A stirrer's probe stand comes apart for storage into pieces of at most 250 mm, and this is the piece that stands in the housing. Taking the floor of the housing's socket as zero, the socket is 22.5 mm deep and grips an 8 mm round rod between plastic ribs, with a flat key 2.5 mm from the axis up to 3.7 mm; an upper rod, also 8 mm, screws into the top with an M5 stud 10 mm long, and together they must reach at least 335 mm, with a clamp sliding over both. The stand holds a 150 g probe 113 mm from the rod's axis, is pushed home with up to 60 N, gets splashed and wiped with water or 70% ethanol, and sells 20,000 a year.

One rod of 335 mm would not pack, so this one is 195 mm long and leaves the rest to the upper rod.

It is turned from bright 303 stainless bar, which cuts and taps easily and withstands water and ethanol bare. A coating would be scratched by the clamp.

The socket sets the 8 mm diameter, and strength does not ask for more. The probe bends the rod with 0.15 × 9.81 × 113 = 166 N mm. At the tapped end, the weakest section above the socket, that is 166 × 32 × 8 / (π × (8⁴ − 5⁴)) = 4 MPa.

The M5 thread is 12 mm deep in a 15 mm hole, so the upper rod's shoulder closes on the end face before its 10 mm stud runs out of thread.

At the foot a milled flat leaves 6.5 mm across and meets the socket's key, so this rod cannot turn in the socket. It is 4 mm long, 0.3 mm more than the key, so the rod still reaches the floor. Both ends have 0.5 mm chamfers.

The model, in FreeCAD:

```python
"""Lower rod."""

import FreeCAD as App
import Part
from FreeCAD import Vector

ROD_D, ROD_L, ROD_CHAMFER, ROD_FLAT, ROD_FLAT_L = 8, 195, 0.5, 6.5, 4
ROD_THREAD = 5
ROD_PITCH = 0.8
ROD_TAPPED, ROD_DRILLED = 12, 15


def bar(d, length):
    part = Part.makeCylinder(d / 2, length)
    ends = [e for e in part.Edges if isinstance(e.Curve, Part.Circle)]
    return part.makeChamfer(ROD_CHAMFER, ends)


rod = bar(ROD_D, ROD_L)

# M5 for the upper rod
top = Vector(0, 0, ROD_L)
down = Vector(0, 0, -1)
rod = rod.cut(Part.makeCylinder(ROD_THREAD / 2, ROD_TAPPED, top, down))
rod = rod.cut(Part.makeCylinder((ROD_THREAD - ROD_PITCH) / 2, ROD_DRILLED, top, down))

flat = Part.makeBox(ROD_D, ROD_D, ROD_FLAT_L, Vector(-ROD_D / 2, ROD_FLAT - ROD_D / 2, 0))
rod = rod.cut(flat)

result = rod.removeSplitter()
Part.show(result)
```
